A small carriage takes a glass along two aluminium rails, on four wheels with upright axles. Design the wheel; we need 400 a year.

Each rail has a groove in its side: 10 mm wide at the mouth, 45° flanks, 2.5 mm deep, with a 5 mm flat floor. The axle stands 9.95 mm from the rail's face, and the wheel should be lightly pressed into the flanks, without play and without touching the floor. The two front axles sit on eccentrics, which set this press for all four wheels. The wheel turns on two 625 bearings (5 × 16 × 5), whose inner rings are held 1 mm apart by a shim. The groove's middle is the middle of the pair.

Glass and carriage weigh 1.4 kg, and the front wheels carry about 6 N each along the axle; a hand leaning on the carriage can make that 85 N. Speed is 300 mm/s. Expect syrup on the track and no lubrication. Nothing else comes within 15 mm of the axle at wheel height except the rail.

Running dry on aluminium, with syrup about, calls for acetal. It is turned, and each chucking cuts one flank and one bearing seat.

The tread is Ø24 with a 6 mm flat between 45° flanks. It enters the groove by 12 − 9.95 = 2.05 mm. There the groove is 5.9 mm wide, so the 6 mm tread is squeezed by 0.05 mm a side, while 0.45 mm stays free above the floor. The flanks hold the wheel in height as well as sideways, so the 6 N needs no separate guide; the 85 N is to be tested.

The body is 11 mm wide: two 5 mm seats and a 1 mm web that matches the shim, so the bearings are not forced against each other. The seats are Ø15.92, a press fit of 0.08 mm. It spreads each seat by 0.04 mm in radius and the tread by about 0.8 × 0.04 = 0.03 mm, which would raise the squeeze to 0.08 mm a side with the axle at 9.95 mm. The eccentrics must take that back: with the axles at 9.98 mm it is 0.05 mm again. The web's Ø13 bore leaves the inner rings and shim free. The wall over the seat is thinnest at the end faces, where the bore is chamfered: 9.5 − 8.26 = 1.2 mm.

CAD program (FreeCAD, mm):

```python
"""Wheel."""

import FreeCAD as App
import Part
from FreeCAD import Vector

WHEEL_D = 24
WHEEL_W = 11
WHEEL_FLAT = 6
WHEEL_BORE = 15.92
WHEEL_WEB = 13
WHEEL_BEARING = (5, 8.5, 16, 5)


def half_section(*points):
    """The outline (radius, z) of a round piece."""
    corners = [Vector(x, 0, z) for x, z in points]
    return Part.Face(Part.makePolygon(corners + corners[:1]))


r, w, flat, bore = WHEEL_D / 2, WHEEL_W / 2, WHEEL_FLAT / 2, WHEEL_BORE / 2
web = w - WHEEL_BEARING[3]
upper = [(r, flat), (r - w + flat, w), (bore + 0.3, w), (bore, w - 0.3), (bore, web), (WHEEL_WEB / 2, web)]
section = half_section(*upper, *[(x, -z) for x, z in reversed(upper)])
wheel = section.revolve(Vector(0, 0, 0), Vector(0, 0, 1), 360)

result = wheel
Part.show(result)
```
